When no viewing head is fitted, the socket on top of our fluorescence module lies open to dust, and light can come up through it. Please design a loose cap for it, 200 a year, one with each module.

Take the socket's rim as zero height. The aluminium socket is 73 mm across outside and 7.5 mm deep, with a 4 mm notch in its rim. It holds a male cone of 52 mm diameter at the rim, widening downward at 14° a side. The cone slips under two lugs, 90° apart, in a bay 64 mm across. Opposite them, an M4 screw with a round point presses on the flank 4.3 mm below the rim.

Users tighten this screw with a hexagon key. If they use the full 0.8 N m meant for a head, it pushes with about 1,000 N. The cap carries nothing else. It comes off and on by hand, must not scratch the socket, and is wiped with 70% ethanol.

A head's cone already fits this socket, so the cap copies it: 52 mm at the rim, 14° a side, 7 mm deep. The socket is 7.5 mm deep, so 0.5 mm stays free below and the flange closes on the rim. The screw's push on the sloping flank draws it down there.

Black acetal blocks the light, withstands ethanol and is softer than the metal socket, so it does not scratch it. It is turned from bar, as a mould would not pay for 200 a year. The cap stays solid, since hollowing it would only add work.

The flange is 73 mm across, like the socket, and covers the rim; only the notch stays open at the side. It is 3.5 mm thick, with a shallow ring-shaped recess on top. A 0.5 mm chamfer on the cone's lower edge helps it past the lugs.

At full key torque the round point will dent the flank. I accept that, because the cap carries no head, but holding after repeated clamping is to be tested.

The model, in OpenSCAD:

```openscad
// Port cap.

$fn = 180;

CONE_D = 52;
CONE_H = 7;
CONE_ANGLE = 14;
SOCKET_D = 73;
CAP_T = 3.5;
CAP_RINGS = [45, 66];
eps = 0.01;

CONE_TIP_R = CONE_D / 2 + (CONE_H - 0.5) * tan(CONE_ANGLE);
CONE = [[CONE_TIP_R - 0.5, -CONE_H], [CONE_TIP_R, 0.5 - CONE_H], [CONE_D / 2, 0]];
PORT_CAP = concat(
    [[0, -CONE_H]],
    CONE,
    [
        [SOCKET_D / 2, 0],
        [SOCKET_D / 2, CAP_T - 0.5],
        [SOCKET_D / 2 - 0.5, CAP_T],
        [0, CAP_T]
    ]
);

// A round piece from its half section, [radius, z].
module turned(profile) {
    rotate_extrude()
        polygon(profile);
}

module cap() {
    difference() {
        turned(PORT_CAP);
        translate([0, 0, CAP_T - 1])
            linear_extrude(1 + eps)
                difference() {
                    circle(d = CAP_RINGS[1]);
                    circle(d = CAP_RINGS[0]);
                }
    }
}

cap();
```
